Two road wheels on our tracked carrier share a small rocking bogie. I need its hub: the piece that turns on the fixed pivot and joins the bogie's two side plates.

Measure from the middle, along the pivot. The side plates are 4 mm thick, their inner faces at ±53 mm, with 30.2 mm holes for your part. The wheels' axles, bolted between the same plates, hold that distance too. The track frame's walls stand at ±61 mm, and the hub must not rub on both at once. The pivot shaft is 20 mm in diameter. Use bought dry bushes, 20 × 23 × 20 mm, since nobody will grease this. The wheels' treads come within 30 mm of the pivot's axis.

It rocks 12° each way under up to 4.3 kN, in mud and water. Four per machine, 800 a year.

Two bushes far apart have to lie in line, so the bore decides how this is made. I turn the sleeve from thick S235 tube and ream it to 23 mm right through in one pass. Each end then takes a pressed bush.

The body is 34 mm in diameter and 106 mm long between shoulders. The ends are turned to 30 mm and pass through the side plates' holes. The 2 mm shoulders keep the sleeve between the plates but are not clamped: the wheel axles are 106 mm long too, and take the bolts' force. The load itself keeps the sleeve from turning in the plates. At 4.3 kN, steel on steel (friction about 0.15) holds 0.15 × 4,300 × 0.015 = 9.7 N m, while the dry bushes (about 0.1) drag with 0.1 × 4,300 × 0.010 = 4.3 N m. So the sleeve needs no weld that could distort the bore. Should mud more than double the bushes' drag, the sleeve would creep and wear the plates' holes, so look at these whenever a bogie is apart.

The spigots run on past the plates, to 121.4 mm overall. That leaves 0.3 mm to each frame wall and guides the bogie sideways. It also places the bushes directly under the plates, so the load passes almost straight through. Bush pressure is 4,300 / (2 × 20 × 20) = 5.4 MPa. The 34 mm body stays 13 mm clear of the wheels.

CAD program (OpenSCAD, mm):

```openscad
// Bogie sleeve.

$fn = 96;

PLATE = 4;
LEAD = 0.5;  // lead-in chamfer of bores
BOGIE_IN = 53;
SLEEVE_D = 34;
SLEEVE_SPIGOT = 30;
BUSH_D = 23;
FRAME_HALF_W = 65;
FRAME_IN = FRAME_HALF_W - PLATE;
eps = 0.01;

// A round piece about Z from its outside, a list of [radius, z].
module solid_of(outside) {
    last = len(outside) - 1;
    rotate_extrude()
        polygon(concat([[0, outside[0][1]]], outside, [[0, outside[last][1]]]));
}

// A section that is alike on both sides of z = 0, from its upper half.
function both_ends(half) =
    concat([for (i = [len(half) - 1 : -1 : 0]) [half[i][0], -half[i][1]]], half);

// A through bore about z = 0 with a lead-in at each end.
module bored(d, half) {
    solid_of(both_ends([
        [d / 2, half - LEAD],
        [d / 2 + LEAD + eps, half + eps]
    ]));
}

SLEEVE_HALF = FRAME_IN - 0.3;
BOGIE_SLEEVE = both_ends([
    [SLEEVE_D / 2, BOGIE_IN],
    [SLEEVE_SPIGOT / 2, BOGIE_IN],
    [SLEEVE_SPIGOT / 2, SLEEVE_HALF - LEAD],
    [SLEEVE_SPIGOT / 2 - LEAD, SLEEVE_HALF]
]);

difference() {
    solid_of(BOGIE_SLEEVE);
    bored(BUSH_D, SLEEVE_HALF);
}
```
